- Connects the roof of a solvent fume cabinet to a building exhaust duct of 250 mm, which slips over it from above.
- Two of them share 700 m³/h, so each passes 350 m³/h.
- Datum: the roof's underside. The roof is a 10 mm polypropylene plate with a round hole of 250.4 mm. Nothing may hang below it into the air path.
- The cabinet's front and sides rise to 200 mm above the datum and should hide the connection.
- The joint with the roof must be tight against vapour. The air carries solvent, at 15 to 35 °C.
- 60 a year.

Polypropylene pipe is sold with a nominal outside diameter of 250 mm, the same as the duct's. So the collar is a length of that pipe, sawn square, with nothing else to machine. It also welds to the PP roof all round, which makes the joint tight without a flange or a seal.

The pipe's tolerance lies wholly above 250 mm: it may measure about 252 mm, and then it won't enter the roof's hole of 250.4 mm. So before the roof is cut, work out the delivered pipe's diameter from its girth, and make the hole 0.4 mm larger than that. The duct's end must go over the same measured size.

The pipe's wall is 6.2 mm, so the bore is 237.6 mm. At 350 m³/h the air moves at 0.097 m³/s / 0.0443 m² = 2.2 m/s, and the bore hardly restricts it.

The length is 146 mm. The lowest 10 mm fill the roof's thickness and end flush with its underside. The other 136 mm stand free for the duct and its clamp. The top stays 54 mm below the edge of the cabinet's walls, out of sight from the front and sides.

The model, in OpenSCAD:

```openscad
// Exhaust collar.

$fn = 180;

PLATE = 10;
ROOF_Z = 1910;
CEILING_Z = ROOF_Z - PLATE;
COLLAR_D = 250;
COLLAR_WALL = 6.2;
COLLAR_TOP = 2046;

eps = 0.1;

outside = COLLAR_D;
inside = COLLAR_D - 2 * COLLAR_WALL;
length = COLLAR_TOP - CEILING_Z;

difference() {
    cylinder(d = outside, h = length);
    translate([0, 0, -eps])
        cylinder(d = inside, h = length + 2 * eps);
}
```
